- Carries a glass code disc and a ring magnet on the rear end of a servo motor's shaft; 60,000 a year.
- Datum: shoulder on the shaft, z = 0, counted rearward.
- Shaft: stub 7.99 across and 4 long, with an M3 thread in its end.
- Disc: 32 × 1 mm, bore 12.4, front face at z 3.6. It is shifted until it runs true within 0.003 mm, then bonded.
- Magnet: 18 across, bore 10.04, 0.8 thick, front face at z 4.7, bonded. It must not press on the disc.
- Beside it: a fixed lamp holder comes in to radius 10. A fixed board lies at z 6, with an 8 mm hole for the screw's head.
- Up to 5000 rpm, and a rise of 70 K that must not strain the glass or its bond.

Glass bonded to metal sets the material. Ferritic stainless steel 430 expands much as glass does: over 70 K the two part by only about 1 µm at the rim of the bonding flange. All faces are round, so the hub is turned from bar.

The 8 mm bore fits the stub with 0.01 mm of play. It is 4.2 mm deep for a 4 mm stub, so the screw pulls the hub onto the shoulder and not onto the shaft's end. A 1.4 mm web takes the screw.

The disc lies on a flange 17 mm across and 1 mm thick, which stays 1.5 mm inside the lamp holder. The body beside it is 12 mm, so the disc can move 0.2 mm each way while it is centred.

A step at 4.7 mm carries the magnet 0.1 mm clear of the disc, on a 10 mm seat. The hub ends at 5.6 mm, short of the board.

The part in build123d (millimetres):

```python
"""Encoder hub. Ferritic stainless steel grows with heat much as the glass does: 1 um apart at the rim of the flange, at 70 K."""

from build123d import *

HUB_BORE, HUB_D, HUB_L, HUB_WEB, HUB_FLANGE_D, HUB_FLANGE_T, DISC_SEAT = 8, 12, 5.6, 1.4, 17, 1, 3.6
TURN_MAGNET, TURN_MAGNET_SEAT = (10, 18, 0.8), 4.7  # seat, outside, width
CLEARANCE = {2: 2.4, 2.5: 2.9, 3: 3.4}


def half_section(points, rounds=()):
    """A profile of (radius, z) to revolve about z; rounds: (corner, radius)."""
    with BuildSketch(Plane.XZ) as section:
        Polygon(*points, align=None)
        for corner, radius in rounds:
            fillet(section.vertices().sort_by_distance((*corner, 0))[0], radius)
    return section.sketch


def hub_outside():
    """From the screw's face to the shaft's shoulder: (radius, z)."""
    magnet_r, r, flange_r = TURN_MAGNET[0] / 2, HUB_D / 2, HUB_FLANGE_D / 2
    return [(magnet_r - 0.3, HUB_L), (magnet_r, HUB_L - 0.3), (magnet_r, TURN_MAGNET_SEAT), (r, TURN_MAGNET_SEAT), (r, DISC_SEAT),
            (flange_r, DISC_SEAT), (flange_r, DISC_SEAT - HUB_FLANGE_T), (r, DISC_SEAT - HUB_FLANGE_T), (r, 0)]


def hub_bore():
    r = HUB_BORE / 2
    return [(r + 0.3, 0), (r, 0.3), (r, HUB_L - HUB_WEB), (CLEARANCE[3] / 2, HUB_L - HUB_WEB)]


with BuildPart() as hub:
    revolve(half_section([*hub_outside(), *hub_bore(), (CLEARANCE[3] / 2, HUB_L)]), Axis.Z)

result = hub.part
```
